About 8 A at 13.56 MHz must pass through the rear wall of a plasma cleaner's vacuum chamber on a conductor that also closes one seal, at 200 machines a year. Taking as datum the inner face of the insulating bush in that wall, the bush has an 8.2 mm bore and an 11 x 2 mm O-ring in a groove that reaches 16.4 mm across, the electrode's 2.28 mm thick tail with its 6.5 mm hole lies 4 mm inside, and the outer insulator with its washers ends 25.6 mm outside, where a 0.76 mm copper strap with a 9 mm hole is connected. Air pushes the conductor inward with up to 18 N, oxygen plasma reaches its inner end, no zinc or brass may lie in the chamber, and the conductor must be kept from turning from outside.

The conductor is a headed rod: a collar seals on the inside, and a nut outside draws it against the ring. It is turned from 316L, which holds no zinc, and electropolished.

The collar is 20 mm across, so it covers the 16.4 mm groove all round, and 4 mm thick, which puts its front face where the electrode's tail lies. An M5 thread for the tail's screw runs 9 mm deep, on into the rod. The hole is blind, so it opens no leak to the outside.

The 8 mm shank fits the bore with 0.1 mm all round and is 37 mm long. Past the insulator and washers it holds a 4 mm nut, the strap and a second 4 mm nut, with 2.6 mm to spare. The last 15 mm are threaded M8.

A 3 mm cross hole lies 4 mm from the outer end. A pin in it holds the rod while the first nut is tightened, before strap and second nut go on.

The model, in CadQuery:

```python
"""Feedthrough rod. The collar's seal face is z = 0; the electrode's tail is screwed to its other face."""

import cadquery as cq

PITCH = {3: 0.5, 4: 0.7, 5: 0.8, 6: 1, 8: 1.25, 10: 1.5}
ROD_D = 8
ROD_COLLAR = 20
ROD_COLLAR_H = 4
ROD_TAIL = 37
ROD_CHAMFER, ROD_SOCKET, ROD_TOMMY = 0.8, 9, (3, 4)  # a pin in the cross hole holds it against its nut; size, from the end


def tap(body, d, depth):
    """Blind threads, with the core hole two pitches deeper."""
    body = body.faces(">Z").workplane(origin=(0, 0, 0)).hole(d, depth)
    return body.faces(">Z").workplane(origin=(0, 0, 0)).hole(d - PITCH[d], depth + 2 * PITCH[d])


rod = (
    cq.Workplane("XY")
    .circle(ROD_D / 2)
    .extrude(-ROD_TAIL)
    .faces("<Z")
    .edges()
    .chamfer(ROD_CHAMFER)
    .union(cq.Workplane("XY").circle(ROD_COLLAR / 2).extrude(ROD_COLLAR_H))
)
rod = tap(rod, 5, ROD_SOCKET)
rod = rod.cut(
    cq.Workplane("XZ", origin=(0, 0, ROD_TOMMY[1] - ROD_TAIL))
    .circle(ROD_TOMMY[0] / 2)
    .extrude(ROD_D, both=True)
)

result = rod
```
